In a motor's holding brake a friction disc is pressed with 265 N against a fixed plate, which must stay flat and take 2.2 N m. With the rubbing face as datum, the disc's rim is 59 outside and 49 inside, and its boss of 41 across reaches 2.5 through the plate; behind the face stand three spacers, 6 across and 7 long, at radius 33 and 120 degrees apart, each with an M3 thread beyond it. Live wire ends stop 6.6 in front of the face, the bore around everything is 80.5, and the line builds 20,000 brakes a year.

Because wire ends lie close in front, plate and screw heads together must be thin. I make the plate 2.8 thick and countersink the M3 heads into it, which leaves 3.8 of air.

A ring of 64 outside and 43 bore backs the whole friction rim and lets the boss turn inside with 1 all round. Three ears of 5.5 radius carry the screws, and they reach 38.5 from the axis in a bore of 40.25.

Between two screws the ring spans about 57 along the friction circle and carries 88 N. As a plain beam, that is 88 × 57/8 = 630 N mm on a 10.5 x 2.8 section, or 46 MPa, so mild steel is enough. It is blanked from strip, then ground flat, because the disc rubs on it.

The model, in build123d:

```python
"""Counter plate. z = 0 is its front, where the screw heads lie; the disc rubs on its back, at z = COUNTER_T."""

import math
from build123d import *

CLEARANCE = {2: 2.4, 2.5: 2.9, 3: 3.4, 4: 4.5}
SUNK_D = 6.8  # countersink for ISO 10642 M3
SPACER_R = 33
COUNTER_T = 2.8
COUNTER_D = 64
COUNTER_BORE = 43
EAR_R = 5.5
SPACER_ANGLE = 30


def circle_of(radius, count, start=0):
    return [(radius * math.cos(a), radius * math.sin(a)) for a in (math.radians(start + 360 * k / count) for k in range(count))]


SPACERS = circle_of(SPACER_R, 3, SPACER_ANGLE)


def half_section(points):
    """The face of (radius, z) points that a round piece is revolved from."""
    with BuildSketch(Plane.XZ) as section:
        with BuildLine():
            Polyline(*points, close=True)
        make_face()
    return section.sketch


def sunk_hole(depth):
    """A countersunk M3 clearance hole, from the origin along +z."""
    r = CLEARANCE[3] / 2
    with BuildPart() as hole:
        revolve(half_section([(0, 0), (SUNK_D / 2, 0), (r, SUNK_D / 2 - r), (r, depth), (0, depth)]), Axis.Z)
    return hole.part


def counter_outline():
    with BuildSketch() as outline:
        Circle(COUNTER_D / 2)
        with PolarLocations(SPACER_R, 3, SPACER_ANGLE):
            Circle(EAR_R)
        fillet([v for v in outline.vertices() if abs(math.hypot(v.X, v.Y) - COUNTER_D / 2) < 0.01 and abs(v.Y) > 1], 2)
        Circle(COUNTER_BORE / 2, mode=Mode.SUBTRACT)
    return outline.sketch


with BuildPart() as plate:
    extrude(counter_outline(), amount=COUNTER_T)
    with Locations(*SPACERS):
        add(sunk_hole(COUNTER_T), mode=Mode.SUBTRACT)

result = plate.part
```
